After the rollers of a crossed roller bearing have been fed in through the side of its outer ring, something must close the hole and complete the raceway. Sizes are from the centre of the roller set, with the hole along +X.
- Hole: 7 mm, with an 8 mm counterbore from x = 30.1 to the ring's outside at x = 31. Nothing may stand proud of it.
- Raceway: a 90° vee, open to 43.3 mm diameter, with a 1 mm wide relief to 48.35 mm. It must run on without a step.
- A 3 mm pin, parallel to the bearing's axis at x = 27.25, crosses the hole and must find its way through.
- The rollers push outward with up to 960 N.
- 3,000 a year, each staying with its own ring.

No separate grinding would match the raceway closely enough, so the plug is finished in its own ring. It is 100Cr6 like any raceway, turned, notched and cross-drilled soft, hardened, ground on its shank to 6.99 mm, then pinned in and ground with the ring.

A head 7.9 mm across and 0.6 thick stops in the counterbore and sets the depth. Its face ends at x = 30.7, 0.3 mm below the ring's outside.

The fitter has to turn the cross hole into line, so the head has a driver slot 1 mm wide and 0.4 deep. It lies across the pin and so thins little of the web behind it: 1.95 mm, and 1.55 under the slot. Toward the raceway's relief 1.57 mm remains. The pin is sheared at two sections, 960 / (2 × 7.07) = 68 MPa. The mouth where the pin enters is countersunk 0.5 mm to lead it in.

The part in CadQuery (millimetres):

```python
"""Loading plug. It is pinned into the outer ring before the raceway is ground through both, so its flanks lie flush; the origin is the centre of the roller set."""

from math import sqrt
import cadquery as cq

EDGE, SMALL_EDGE = 0.5, 0.3  # chamfers
SLIP = 0.01  # play of the shank in its hole, off the shank
BODY_D = 62
PLUG_PIN_PCD = 54.5  # the pin lies midway between the raceway's relief and the plug's slot, with webs of over 1.5 for the quench
PLUG_D = 7
PLUG_PIN_D = 3
PLUG_HEAD_D, PLUG_HEAD_T, PLUG_SUNK, PLUG_HEAD_PLAY = 8, 0.6, 0.3, 0.1  # its head stops in a counterbore
PLUG_SLOT_W, PLUG_SLOT_DEPTH = 1, 0.4  # a screwdriver turns it in line; the slot lies across the pin, so it weakens little of the web behind it
PLUG_END = BODY_D / 2 - PLUG_SUNK
PLUG_SEAT = PLUG_END - PLUG_HEAD_T
ROLLER_PCD = 42.5
ROLLER_D = 4
PRELOAD = 0.003  # rollers are picked by grade to be this much larger than the room between the ground raceways
VEE = (ROLLER_D - PRELOAD) / sqrt(2)  # from the roller circle to the apex of each raceway
RELIEF_W, RELIEF_DEPTH = 1, 0.1  # grinding relief, and how far it passes the apex
OUTER_LAND_D = ROLLER_PCD + 0.8


def half_section(*corners):
    """The half section of a turned piece through corners (diameter, z)."""
    return cq.Workplane("XZ").polyline([(d / 2, z) for d, z in corners]).close()


def raceway(land_d, z):
    """Corners of a 90 degree raceway with its relief, from its lower edge on the land to its upper one."""
    side = 1 if land_d > ROLLER_PCD else -1
    apex_d = ROLLER_PCD + side * 2 * VEE
    half = abs(apex_d - land_d) / 2
    lower = [(land_d, -half), (apex_d - side * RELIEF_W, -RELIEF_W / 2), (apex_d + side * 2 * RELIEF_DEPTH, -RELIEF_W / 2)]
    return [(d, z + h) for d, h in lower] + [(d, z - h) for d, h in reversed(lower)]


plug_d, end = PLUG_D - SLIP, cq.Workplane("YZ", origin=(PLUG_END, 0, 0))
plug = (
    cq.Workplane("YZ", origin=(OUTER_LAND_D / 2, 0, 0))
    .circle(plug_d / 2)
    .extrude(PLUG_SEAT - OUTER_LAND_D / 2)
    .faces("<X")
    .edges()
    .chamfer(SMALL_EDGE)
    .union(end.circle((PLUG_HEAD_D - PLUG_HEAD_PLAY) / 2).extrude(-PLUG_HEAD_T))
    .cut(half_section(*raceway(OUTER_LAND_D, 0)).revolve(360, (0, 0, 0), (0, 1, 0)))
    .copyWorkplane(cq.Workplane("XY", origin=(0, 0, plug_d / 2)))
    .pushPoints([(PLUG_PIN_PCD / 2, 0)])
    .cskHole(PLUG_PIN_D, PLUG_PIN_D + 2 * EDGE, 90, PLUG_D)
    .cut(cq.Workplane("YZ", origin=(PLUG_END, 0, 0)).rect(PLUG_HEAD_D, PLUG_SLOT_W).extrude(-PLUG_SLOT_DEPTH))
)

result = plug
```
